Hot oil leaves a valve block downward through this piece and enters a screwed-in needle adapter. Sizes count from the block's underside. The block has an M8 × 1 thread on the nozzle's axis, usable to 11 mm up, and round its mouth a recess 11.2 mm across and 1.2 mm deep with an O-ring, which the nozzle must cover and press. The adapter seats 17 mm below the block; it has an M6 stud 6 mm long and its own seal. A heating sleeve with a 15.5 mm bore surrounds the space between and comes off for service. Pressure is 20 bar in use and 58 bar if the needle blocks, with oil at 120 °C. People will change this part from below with a socket spanner. Production is 200 a year.

It needs flats for the socket spanner and must clear a 15.5 mm sleeve bore, so I start from 12.7 mm hexagon bar, which measures 14.7 mm over its corners. The hexagon also covers the 11.2 mm recess and presses the O-ring without a separate flange. Stainless 316 suits hot oil and cleaning agents, and the rest is turning and drilling.

The M8 × 1 thread reaches 10 mm up, with a 6.6 mm relief next to the hexagon so that the seat closes fully. That relief is the weakest section. At 58 bar the sealed area pushes with 5.8 MPa × 98.5 mm² = 570 N, which gives 23 MPa over the 24.6 mm² left round the 3.5 mm bore.

The hexagon is 17 mm long, which brings the adapter's seat to its place. An M6 thread 7.5 mm deep takes the 6 mm stud without bottoming.

The model, in build123d:

```python
"""Nozzle."""

import math
from dataclasses import dataclass
from build123d import *

UP = (0, 0, 1)
DOWN = (0, 0, -1)
ON, UNDER = (Align.CENTER, Align.CENTER, Align.MIN), (Align.CENTER, Align.CENTER, Align.MAX)
PITCH = {2.5: 0.45, 3: 0.5, 4: 0.7, 5: 0.8, 6: 1, 8: 1.25}
POINT = math.tan(math.radians(20))  # height of a 140 degree drill point, for each mm of radius
LEAD_IN = 0.5  # chamfer at the mouth of every reamed or bored hole


@dataclass(frozen=True)
class Holes:
    """Like holes: their mouths, the way they go in, and their size."""
    name: str
    spots: list
    into: tuple
    d: float
    depth: float
    kind: str = "drilled"  # or tapped, reamed, bored, flat
    blind: bool = False
    sink: tuple = (0, 0)  # counterbore, diameter and depth
    pitch: float = 0
    run_on: float = 0  # how much further the first drill goes
    cone: float = 0  # diameter of a 90 degree countersink

    @property
    def pilot(self):
        return {"tapped": round(self.d - self.pitch + 0.01, 1), "reamed": round(self.d - 0.2, 1)}.get(self.kind, self.d)


def tapped(name, spots, into, m, depth, blind=True, pitch=None, run_on=None, sink=(0, 0)):
    pitch = pitch or PITCH[m]
    return Holes(name, spots, into, m, depth, "tapped", blind, sink, pitch, run_on or 3 * pitch)


def mouths(holes, down=0):
    """A place in each hole, with z pointing out of it."""
    return [Location(Plane(Vector(spot) + Vector(holes.into) * down, z_dir=-Vector(holes.into))) for spot in holes.spots]


def drill(*groups):
    """Cuts these holes in the part that is being built."""
    for holes in groups:
        with Locations(*mouths(holes)):
            Cylinder(holes.d / 2, holes.depth, align=UNDER, mode=Mode.SUBTRACT)
            if holes.sink[1]:
                Cylinder(holes.sink[0] / 2, holes.sink[1], align=UNDER, mode=Mode.SUBTRACT)
            if holes.cone:
                Cone(holes.d / 2, holes.cone / 2, (holes.cone - holes.d) / 2, align=UNDER, mode=Mode.SUBTRACT)
            if holes.kind in ("reamed", "bored"):
                Cone(holes.d / 2, holes.d / 2 + LEAD_IN, LEAD_IN, align=UNDER, mode=Mode.SUBTRACT)
        if holes.blind and holes.kind not in ("bored", "flat"):
            radius = holes.pilot / 2
            with Locations(*mouths(holes, holes.depth + holes.run_on)):
                Cone(0, radius, radius * POINT, align=UNDER, mode=Mode.SUBTRACT)
                if holes.run_on:
                    Cylinder(radius, holes.run_on, align=ON, mode=Mode.SUBTRACT)


def outline(corners):
    """The face within these corners."""
    if sum(a[0] * b[1] - a[1] * b[0] for a, b in zip(corners, corners[1:] + corners[:1])) < 0:
        corners = corners[::-1]
    with BuildSketch() as shape:
        Polygon(*[corner[:2] for corner in corners], align=None)
        for u, v, *radius in corners:
            if any(radius):
                fillet(shape.vertices().sort_by_distance((u, v, 0))[0], radius[0])
    return shape.sketch


def lathe_section(outside, inside=None):
    """Half the section of a turned piece, from its outside and its bore as (radius, z), both rising."""
    inside = inside or [(0, outside[0][1]), (0, outside[-1][1])]
    return Plane.XZ * outline(outside + inside[::-1])


PORT_M = 8
NOZZLE_AF, NOZZLE_L, NOZZLE_THREAD, NOZZLE_RELIEF, LUER_M = 12.7, 17, 10, (6.6, 2), 6
NOZZLE = [(NOZZLE_RELIEF[0] / 2, 0), (NOZZLE_RELIEF[0] / 2, NOZZLE_RELIEF[1]), (PORT_M / 2, NOZZLE_RELIEF[1]), (PORT_M / 2, NOZZLE_THREAD - 0.8), (PORT_M / 2 - 0.8, NOZZLE_THREAD)]
NOZZLE_HOLES = [Holes("inlet", [(0, 0, NOZZLE_THREAD)], DOWN, 3.5, 18, blind=True), tapped("Luer adapter", [(0, 0, -NOZZLE_L)], UP, LUER_M, 7.5, run_on=2)]

with BuildPart() as nozzle:
    revolve(lathe_section(NOZZLE), Axis.Z)
    with BuildSketch():
        RegularPolygon(NOZZLE_AF / 2, 6, major_radius=False)
    extrude(amount=-NOZZLE_L)
    drill(*NOZZLE_HOLES)

result = nozzle.part
```
